- Anchors one end of a diagonal brace to a frame tube of a paddock stand. The same part serves both ends.
- Frame tube: steel, 32 mm outside. The brace leaves it at 65° at one end and at 44° at the other.
- Brace end: a flat tab 5 mm thick, rounded to 13 mm radius about a 9 mm hole. It lies against one face of the part.
- An M8 bolt clamps the two at 25 Nm.
- Load: 1.2 kN along the brace while lifting (estimate).
- The tab must stay clear of the frame tube and its weld beads.
- 6,000 a year. Powder-coated frame, damp workshop.

A flat plate in line with the frame tube is all this needs, and laser cutting makes it without a press tool. It is S355, 6 mm thick.

The bolt's clamp of about 15.6 kN holds roughly 3.1 kN by friction, well over the 1.2 kN. Both faces are kept free of powder where the tab and the nut bear on them, since paint would creep and loosen the bolt.

The hole is 19 mm above the foot. The tab's 13 mm end then leaves 6 mm for the weld at either brace angle. The foot is 42 mm long to spread the pull along the tube, and the flanks run straight from it into a crown of 13 mm radius that matches the tab. The 9 mm hole gives the M8 bolt 1 mm of freedom, which takes up scatter between the two welded frames.

The part in OpenSCAD (millimetres):

```openscad
// Lug.

$fn = 96;

LUG_T = 6;
LUG_FOOT = 42;
LUG_H = 19;
EAR_R = 13;  // of tabs and lugs
BRACE_HOLE = 9;

// A round ear about its bolt hole, on a foot that lies so deep below it.
module ear(width, depth) {
    difference() {
        hull() {
            circle(r = EAR_R);
            polygon([[-width / 2, -depth], [width / 2, -depth], [0, 0]]);
        }
        circle(d = BRACE_HOLE);
    }
}

module lug() {
    translate([0, 0, -LUG_T])
        linear_extrude(height = LUG_T)
            ear(LUG_FOOT, LUG_H);
}

lug();
```
